The front end of a servo motor bolts to the machine, carries the thrust bearing and shaft seal, and closes the frame. Stations are in mm behind the mounting face; x runs to the right and y up, seen from the front. The machine needs a 130 mm square, a pilot 110 h7 standing 6 forward, and four 9 mm holes on a 145 mm circle at 45°; nothing else may stand above the face. A jig takes four blind holes in the face, 4.5 mm wide and 1.5 deep, on the same circle at 37° and every 90° on. A 45 x 7 mm seal has its back at 1.5. A 62 x 16 mm bearing starts at 4.5, held by a 2 mm plate with three evenly spaced 3.4 mm holes at radius 35.5. The frame is a 129 mm barrel with two rails on each side, 27 to 38.5 off centre, that reach out to the 130 mm square. It starts at 18.5, with a 122.97 mm bore and M5 threads at (58.5, −34) and every 90° on. The 120 mm stator core, of 0.5 mm sheets, starts at 25.5 and needs a stop, as do the two 2 mm dowels in its rim; its coil ends reach forward to 11.5, between radii 41 and 55.6. The bearing brings 1290 N radially and up to 473 N axially, the frame 23.3 N m. The joint is watertight. Yearly need: 12,000.

The square plate is 12 mm thick and solid at the corners, too thick for sound pressure die casting, so I pour A356 in a gravity die and leave 1.4 mm on the faces to be turned.

A 122.96 mm spigot, 5 mm long, centres the frame and holds an O-ring groove. Beyond it a thin lip ends 0.7 mm short of the stator core, as its stop.

The bearing seat is 62.01 mm. Its hub ends 0.15 mm short of the ring, so the plate clamps the ring and not the hub. Round the hub the casting is hollowed for the coil ends, down to a web braced by six low ribs. A pocket with three spokes lightens the pilot from the front and leaves 4 mm of web behind it.

The four M5 screws sit in notches 7 mm deep. Head and spring washer take 6.2 mm, so they stay 0.8 mm below the mounting face. Edges on that face are broken 0.4 mm, so no burr lifts the motor.

The model, in CadQuery:

```python
"""Front flange. z = 0 is the mounting face and z runs forward, so stations behind the face are negative here."""

import math
import cadquery as cq

POURED_STOCK = 1.4
DRAFT, CORE_DRAFT = 1, 2.5
LEAD = 0.5
PITCH = {2.5: 0.45, 3: 0.5, 4: 0.7, 5: 0.8}
CLEAR = {2.5: 2.9, 3: 3.4, 4: 4.5, 5: 5.5}
WIDTH, CORNER_R, PLATE_Z = 130, 22.5, -12
PILOT_D, PILOT_Z = 109.98, 6
MOUNT_CIRCLE, MOUNT_D = 145, 9
JIG_ANGLE, JIG_D, JIG_DEPTH = 37, 4.5, 1.5
RIM_R, NOSE_R, POCKET_Z = 49.5, 33, -2.5
SPOKES, SPOKE_ANGLE, SPOKE_W, SPOKE_Z, SPOKE_BLEND_R = 3, 30, 11, 2, 2.5
NOTCH_W, NOTCH_Z, NOTCH_DRAFT = 12, -7, 4
EDGE_BREAK = 0.4  # round the mounting face, its notches and its holes
GATE_TRIM = 0.25  # milled off the lower edge with the gate
WEB_Z, FRONT_HUB_R, FRONT_ROOM_R = -6.5, 35.5, 58
RIB_W, FRONT_RIB_Z = 3, -9.5
SEAL_D = 45
SEAL_Z = -1.5
THROAT_D, RELIEF_D, RELIEF_Z = 42, 55, -3.8
STOP_R, STOP_GAP = 59.7, 0.7  # a lip on the spigot is the front stop of the stator and its dowels; it clears a stack that is one sheet over length
FRAME_FRONT_Z = -18.5
BARREL_R = 64.5
RAIL_IN, RAIL_OUT, RAIL_ROOT_R = 27, 38.5, 1.5
TIE_X = 58.5
TIE_Y = -34
FRONT_SEAT_D = 123
SPIGOT_L, SPIGOT_PLAY = 5, 0.04
GROOVE_W = 2
GROOVE_DEPTH = 1.15
GROOVE_FROM = 1.5
BEARING_GRIP = 0.01
FRONT_BEARING = (30, 62, 16, 41)
FRONT_BEARING_Z = -4.5
RETAINER_Z = FRONT_BEARING_Z - FRONT_BEARING[2]
HUB_FACE_Z = RETAINER_Z + 0.15  # the outer ring stands proud, so that the retainer clamps it
RETAINER_SCREW_R = 35.5
STACK_FRONT_Z = -25.5


def polar(r, angle):
    return r * math.cos(math.radians(angle)), r * math.sin(math.radians(angle))


def turned(point, angle):
    c, s = polar(1, angle)
    return point[0] * c - point[1] * s, point[0] * s + point[1] * c


def circle_of(r, count, start=0):
    return [polar(r, start + 360 * k / count) for k in range(count)]


def lean(depth, angle=CORE_DRAFT):
    """How far a drafted wall leans over that depth."""
    return abs(depth) * math.tan(math.radians(angle))


TIE_HOLES = [turned((TIE_X, TIE_Y), 90 * k) for k in range(4)]
MOUNT_HOLES = circle_of(MOUNT_CIRCLE / 2, 4, 45)
JIG_HOLES = circle_of(MOUNT_CIRCLE / 2, 4, JIG_ANGLE)
RETAINER_HOLES = circle_of(RETAINER_SCREW_R, 3, 30)
RETAINER_TAP = (3, 7.5, 9.5)


def spigot(d, root_z, way):
    """A spigot's contour (r, z) from its tip to its root, without the O-ring groove."""
    r, tip = (d - SPIGOT_PLAY) / 2, root_z + way * SPIGOT_L
    return [(r - LEAD, tip), (r, tip - way * LEAD), (r, root_z)]


FLANGE_PILOT = [(PILOT_D / 2 - LEAD, PILOT_Z), (PILOT_D / 2, PILOT_Z - LEAD), (PILOT_D / 2, 0), (84, 0)]
FLANGE_SEAL_BORE = [(SEAL_D / 2 + LEAD, PILOT_Z), (SEAL_D / 2, PILOT_Z - 1), (SEAL_D / 2, SEAL_Z), (THROAT_D / 2, SEAL_Z)]
STOP_Z = STACK_FRONT_Z + STOP_GAP
FLANGE_SPIGOT = [(FRONT_ROOM_R - 1, STOP_Z), (STOP_R - 0.3, STOP_Z), (STOP_R, STOP_Z + 0.3), (STOP_R, FRAME_FRONT_Z - SPIGOT_L), *spigot(FRONT_SEAT_D, FRAME_FRONT_Z, -1), (77, FRAME_FRONT_Z)]
FRONT_SEAT_R = (FRONT_BEARING[1] + BEARING_GRIP) / 2
FLANGE_SEAT = [(41, HUB_FACE_Z), (FRONT_SEAT_R + LEAD, HUB_FACE_Z), (FRONT_SEAT_R, HUB_FACE_Z + LEAD), (FRONT_SEAT_R, FRONT_BEARING_Z),
               (RELIEF_D / 2, FRONT_BEARING_Z), (RELIEF_D / 2, RELIEF_Z), (THROAT_D / 2, RELIEF_Z), (THROAT_D / 2, SEAL_Z + 0.5)]


def revolved(points):
    """A half section, from corners (r, z) or (r, z, radius), turned about the axis."""
    sketch = cq.Sketch().polygon([p[:2] for p in (*points, points[0])])
    for r, z, radius in (p for p in points if len(p) == 3):
        sketch = sketch.reset().vertices(cq.selectors.NearestToPointSelector((r, z, 0))).fillet(radius)
    return cq.Workplane("XZ").placeSketch(sketch.reset()).revolve(360, (0, 0, 0), (0, 1, 0))


def outside_cut(contour, way):
    """What the lathe takes off outside a contour that is approached from the side way."""
    z = contour[0][1] + 2 * way
    return revolved([(contour[0][0], z), *contour, (contour[-1][0], z)])


def inside_cut(contour, way):
    """What the lathe takes out of a bore that is approached from the side way."""
    z = contour[0][1] + 2 * way
    return revolved([(0, z), (contour[0][0], z), *contour, (0, contour[-1][1])])


def o_ring_groove(d, root_z, way):
    near, far, r = root_z + way * GROOVE_FROM, root_z + way * (GROOVE_FROM + GROOVE_W), d / 2 - GROOVE_DEPTH
    return revolved([(r, near), (d / 2 + 1, near), (d / 2 + 1, far), (r, far)])


def drilled(d, depth):
    """A blind hole below z = 0 with a broken edge, that ends in the drill's point."""
    return revolved([(0, 0), (d / 2 + EDGE_BREAK, 0), (d / 2, -EDGE_BREAK), (d / 2, -depth), (0, -depth - 0.3 * d)])


def tapped(size, thread, depth):
    """A tapped hole below z = 0: the thread at its major diameter, then the tap drill."""
    r = (size - PITCH[size]) / 2
    return revolved([(0, 0), (size / 2, 0), (size / 2, -thread), (r, -thread), (r, -depth), (0, -depth - 0.6 * r)])


def rails_outline(inset=0):
    """The frame's outline, a barrel with eight rails, which the collar behind the plate carries on."""
    length, width, middle = WIDTH - 2 * inset, RAIL_OUT - RAIL_IN - 2 * inset, (RAIL_IN + RAIL_OUT) / 2
    return (
        cq.Sketch()
        .circle(BARREL_R - inset)
        .push([(0, middle), (0, -middle)])
        .rect(length, width)
        .reset()
        .push([(middle, 0), (-middle, 0)])
        .rect(width, length)
        .reset()
        .clean()
        .vertices()
        .filter(lambda v: math.hypot(v.X, v.Y) < BARREL_R + 0.01 and min(abs(v.X), abs(v.Y)) > RAIL_IN - 1)
        .fillet(RAIL_ROOT_R + inset)
        .reset()
        .vertices(">X or <X or >Y or <Y")
        .fillet(0.6 - inset)
        .reset()
    )


def pilot_pocket():
    """The room in the pilot: a ring with three spokes, blended all round."""
    slope, spoke_h = lean(PILOT_Z - POCKET_Z, 4), SPOKE_Z - POCKET_Z
    middle_r = (NOSE_R + RIM_R) / 2
    spokes = (
        cq.Workplane("XY", origin=(0, 0, POCKET_Z))
        .polarArray(middle_r, SPOKE_ANGLE, 360, SPOKES)
        .rect(RIM_R - NOSE_R + 4, SPOKE_W + 2 * lean(spoke_h, 4))
        .extrude(spoke_h, taper=4)
    )
    on_wall = lambda e: abs(math.hypot(e.Center().x, e.Center().y) - middle_r) > 6
    return (
        revolved([(NOSE_R, PILOT_Z), (RIM_R, PILOT_Z), (RIM_R - slope, POCKET_Z), (NOSE_R + slope, POCKET_Z)])
        .cut(spokes)
        .edges("%LINE")
        .filter(lambda e: abs(e.Center().z - SPOKE_Z) < 0.01)
        .fillet(1.5)
        .edges()
        .filter(lambda e: e.Center().z < POCKET_Z + 0.01 or on_wall(e) and e.BoundingBox().zmax < SPOKE_Z + 0.1)
        .fillet(SPOKE_BLEND_R)
    )


def flange_casting():
    """Poured in a gravity die, since the solid plate is too thick for pressure die casting."""
    tip_z, hub_z = STOP_Z - POURED_STOCK, HUB_FACE_Z - POURED_STOCK
    # Plate, pilot, collar and spigot
    plate = (
        cq.Workplane("XY", origin=(0, 0, PLATE_Z))
        .placeSketch(cq.Sketch().rect(WIDTH, WIDTH).vertices().fillet(CORNER_R).reset())
        .extrude(POURED_STOCK - PLATE_Z, taper=DRAFT)
    )
    pilot = cq.Workplane("XY").circle(PILOT_D / 2 + POURED_STOCK).extrude(PILOT_Z, taper=2 * DRAFT)
    collar_h = PLATE_Z - FRAME_FRONT_Z + POURED_STOCK
    collar_end = rails_outline(lean(collar_h, 1.5 * DRAFT)).moved(cq.Location(cq.Vector(0, 0, -collar_h)))
    collar = cq.Workplane("XY", origin=(0, 0, PLATE_Z)).placeSketch(rails_outline(), collar_end).loft(ruled=True)
    front_spigot = (
        cq.Workplane("XY", origin=(0, 0, FRAME_FRONT_Z))
        .circle(FRONT_SEAT_D / 2 + POURED_STOCK)
        .extrude(tip_z - FRAME_FRONT_Z, taper=2 * DRAFT)
    )
    casting = plate.union(pilot).union(collar).union(front_spigot).cut(pilot_pocket())
    # Room for the coil ends round the bearing hub, with ribs and screw bosses
    room = revolved([(0, tip_z), (FRONT_ROOM_R, tip_z), (FRONT_ROOM_R - lean(tip_z - WEB_Z), WEB_Z, 2),
                     (FRONT_HUB_R + lean(hub_z - WEB_Z), WEB_Z, 2), (FRONT_HUB_R, hub_z), (0, hub_z)])
    ribs = (
        cq.Workplane("XY", origin=(0, 0, WEB_Z + 0.5))
        .polarArray((FRONT_HUB_R + FRONT_ROOM_R) / 2, 30, 360, 6)
        .rect(FRONT_ROOM_R - FRONT_HUB_R + 2, RIB_W + 0.5)
        .extrude(FRONT_RIB_Z - WEB_Z - 0.5, taper=4)
    )
    bosses = (
        cq.Workplane("XY", origin=(0, 0, WEB_Z + 0.5))
        .pushPoints(RETAINER_HOLES)
        .circle(4.3)
        .extrude(hub_z - WEB_Z - 0.5, taper=CORE_DRAFT)
    )
    casting = casting.cut(room).union(ribs).union(bosses)
    # Cored bore
    seat, seal, throat = FRONT_SEAT_R - POURED_STOCK, SEAL_D / 2 - POURED_STOCK, THROAT_D / 2 - POURED_STOCK
    casting = casting.cut(
        revolved([(0, hub_z), (seat + 0.3, hub_z), (seat - 0.3, FRONT_BEARING_Z - POURED_STOCK, 1), (throat - 0.3, FRONT_BEARING_Z - POURED_STOCK),
                  (throat, SEAL_Z), (seal, SEAL_Z + 2), (seal + 0.3, PILOT_Z), (0, PILOT_Z)])
    )
    # Notches for the screw heads
    notch_lean = lean(NOTCH_Z - POURED_STOCK, NOTCH_DRAFT)
    notch = (
        cq.Workplane("XY", origin=(TIE_X + NOTCH_W / 2, TIE_Y, POURED_STOCK))
        .slot2D(2 * NOTCH_W, NOTCH_W)
        .workplane(offset=NOTCH_Z - POURED_STOCK)
        .slot2D(2 * (NOTCH_W - notch_lean), NOTCH_W - 2 * notch_lean)
        .loft(ruled=True)
    )
    for k in range(4):
        casting = casting.cut(notch.rotate((0, 0, 0), (0, 0, 1), 90 * k))
    return casting


flange = cq.Workplane(obj=flange_casting().val())
for cut in (outside_cut(FLANGE_PILOT, 1), inside_cut(FLANGE_SEAL_BORE, 1), outside_cut(FLANGE_SPIGOT, -1), inside_cut(FLANGE_SEAT, -1), o_ring_groove(FRONT_SEAT_D, FRAME_FRONT_Z, -1)):
    flange = flange.cut(cut)
mounting_face = flange.faces("|Z").filter(lambda f: abs(f.Center().z) < 0.01).val()
flange = flange.newObject(mounting_face.outerWire().Edges()).chamfer(EDGE_BREAK)
gate = cq.Workplane("XY").box(WIDTH, 1, -PLATE_Z, centered=(True, False, False))
flange = flange.cut(gate.translate((0, GATE_TRIM - WIDTH / 2 - 1, PLATE_Z)))
flange = flange.pushPoints(MOUNT_HOLES).cskHole(MOUNT_D, MOUNT_D + 2 * EDGE_BREAK, 90)
flange = flange.pushPoints(TIE_HOLES).hole(CLEAR[5])
jig_hole = drilled(JIG_D, JIG_DEPTH)
screw_hole = tapped(*RETAINER_TAP).rotate((0, 0, 0), (1, 0, 0), 180)
for x, y in JIG_HOLES:
    flange = flange.cut(jig_hole.translate((x, y, 0)))
for x, y in RETAINER_HOLES:
    flange = flange.cut(screw_hole.translate((x, y, HUB_FACE_Z)))

result = flange
```
